In a hoist's handle, a load cell hangs below a swivel. This small piece connects them and passes the whole load.

1. Above is a cup, below it a housing; both have a 30 mm bore. Four M4 screws on a 40 mm circle draw them together around the piece.
2. The cell's top face lies 2 mm below the housing's rim and has an M10 thread 14 mm deep.
3. A spindle turns in the cup, 2.5 mm above its lower face.
4. Once tightened to the cell, the piece must still turn to any angle before it is clamped, so that a cross pin further down lines up.
5. Load is 800 N, with a peak of 2.9 kN. 200 a year.

Free choice of angle rules out screw holes in the piece, so it is a plain turned part, held by its rim. The rim is 35 mm across and 3 mm thick. It fits inside the four screws and rests on the housing around its 30 mm bore. After lead-ins about 150 mm² bears, which is 19 MPa at peak load.

Spigots of 29.9 mm above and below centre cup, lid and housing on each other. Each is 2 mm high: the upper one clears the turning spindle by 0.5 mm, and the lower one ends as a shoulder on the cell's face.

An M10 stud enters the cell by 12 mm. Its relief, 7.7 mm across, lets the shoulder seat fully and is the weakest section: 2900 / 46.6 mm² = 62 MPa. Quenched and tempered 42CrMo4 leaves a wide margin there for tightening and fatigue. It is blackened.

The part in CadQuery (millimetres):

```python
"""Swivel lid, stud down; z = 0 lies 286 below the housing's rim, which is at CORE_TOP."""

import cadquery as cq

EDGE = 0.5  # lead-in on turned pieces
CORE_BORE = 30
CORE_TOP = 286
CELL_TOP = 284
CUP_Z = 289

stud = 10 / 2
groove = 7.7 / 2
spigot = (CORE_BORE - 0.1) / 2
rim = 35 / 2
bottom = CELL_TOP - 12
top = CUP_Z + 2

# every outer corner has its lead-in, but a groove's edges stay sharp
result = (
    cq.Workplane("XZ")
    .polyline([
        (0, bottom),
        (stud - EDGE, bottom),
        (stud, bottom + EDGE),
        (stud, CELL_TOP - 3),
        (groove, CELL_TOP - 3),
        (groove, CELL_TOP),
        (spigot - EDGE, CELL_TOP),
        (spigot, CELL_TOP + EDGE),
        (spigot, CORE_TOP),
        (rim - EDGE, CORE_TOP),
        (rim, CORE_TOP + EDGE),
        (rim, CUP_Z - EDGE),
        (rim - EDGE, CUP_Z),
        (spigot, CUP_Z),
        (spigot, top - EDGE),
        (spigot - EDGE, top),
        (0, top),
    ])
    .close()
    .revolve(360, (0, 0, 0), (0, 1, 0))
)
```
